An obstacle radar, a level drum 44 mm in diameter weighing 240 g, lies across the front of a drone's nose. One of these pieces at each end has to hold it and cover its end face. Measured from the drum's axis and end face: the nose's flat side lies 15.4 mm inboard of the end face, with M3 threads 33 mm behind the axis, 6 mm above and below it. In a hard landing, at five times gravity, each end carries 6 N. Sun, spray chemicals and a daily hosing are normal, and both ends should use the same part, 20,000 a year.

With only 6 N to carry, weather matters more than strength, so the cap is moulded in ASA, which stands sunlight well. It is a cup with a wall of about 2.5 mm, thinning to 1.5 mm at the rounded outer edge, that slips over the last 15.4 mm of the drum and is glued there. The bore narrows from 44.4 to 44.1 mm, which serves as draft and centres the drum. A ledge 3 mm wide stops the drum's end face, and the middle of the cap stands clear of it.

At the rim a 3 mm cheek reaches back to the two M3 screws and lies flat on the nose's side. Its outline is drawn tight round drum and screws, symmetrical above and below, so the same cap fits both ends. Cup, cheek and holes all face along the drum's axis, and a plain two-part mould opens that way.

The part in FreeCAD (millimetres):

```python
"""Radar cap. Its cheek is screwed to the side of the nose."""

from math import acos, atan2, cos, hypot, pi, radians, sin, tan
import FreeCAD as App
import Part
from FreeCAD import Vector

MOULD_DRAFT = 1
RADAR_R = 22
RADAR_HALF = 68
CHEEK_Y, CHEEK_T, CHEEK_SCREWS = 52.6, 3, [(33, -6), (33, 6)]  # the cheek from the drum's middle, the screws from its axis
Z = Vector(0, 0, 1)


def around(circles, z):
    """An outline at z that is drawn tight round circles (x, y, radius), taken counterclockwise."""
    following = circles[1:] + circles[:1]
    normals = [atan2(b[1] - a[1], b[0] - a[0]) - acos((a[2] - b[2]) / hypot(b[0] - a[0], b[1] - a[1])) for a, b in zip(circles, following)]
    rounds = []
    for k, (x, y, r) in enumerate(circles):
        turn = (normals[k] - normals[k - 1]) % (2 * pi)
        angles = [normals[k - 1] + turn * i / 2 for i in range(3)]
        rounds.append([Vector(x + r * cos(angle), y + r * sin(angle), z) for angle in angles])
    edges = []
    for (start, middle, end), after in zip(rounds, rounds[1:] + rounds[:1]):
        edges.append(Part.Arc(start, middle, end).toShape())
        edges.append(Part.LineSegment(end, after[0]).toShape())
    return Part.Wire(edges)


def pad(circles, z0, z1, draft=0):
    """An outline round circles at z0, extruded to z1; it narrows by the draft."""
    inset = abs(z1 - z0) * tan(radians(draft))
    far = [(x, y, r - inset) for x, y, r in circles]
    return Part.makeLoft([around(circles, z0), around(far, z1)], True, True)


def spun(profile):
    """A profile (radius, height) revolved about the Z axis."""
    points = [Vector(r, 0, z) for r, z in profile]
    return Part.Face(Part.makePolygon(points + points[:1])).revolve(Vector(0, 0, 0), Z, 360)


CAP_RIM = CHEEK_Y - RADAR_HALF

cap = spun([(0, CAP_RIM), (RADAR_R + 2.8, CAP_RIM), (RADAR_R + 2.3, 2.4), (0, 4)])
cap = cap.makeFillet(5, [e for e in cap.Edges if abs(e.CenterOfMass.z - 2.4) < 1e-3])

cheek = pad([(0, 0, RADAR_R)] + [(x, y, 5) for x, y in CHEEK_SCREWS], CAP_RIM, CAP_RIM + CHEEK_T, MOULD_DRAFT)
cap = cap.fuse(cheek).removeSplitter()

cap = cap.cut(spun([(0, CAP_RIM), (RADAR_R + 0.2, CAP_RIM), (RADAR_R + 0.04, 0), (RADAR_R - 3, 0), (0, 1.6)]))
for x, y in CHEEK_SCREWS:
    cap = cap.cut(Part.makeCylinder(3.4 / 2, CHEEK_T, Vector(x, y, CAP_RIM)))

result = cap.removeSplitter()
Part.show(result)
```
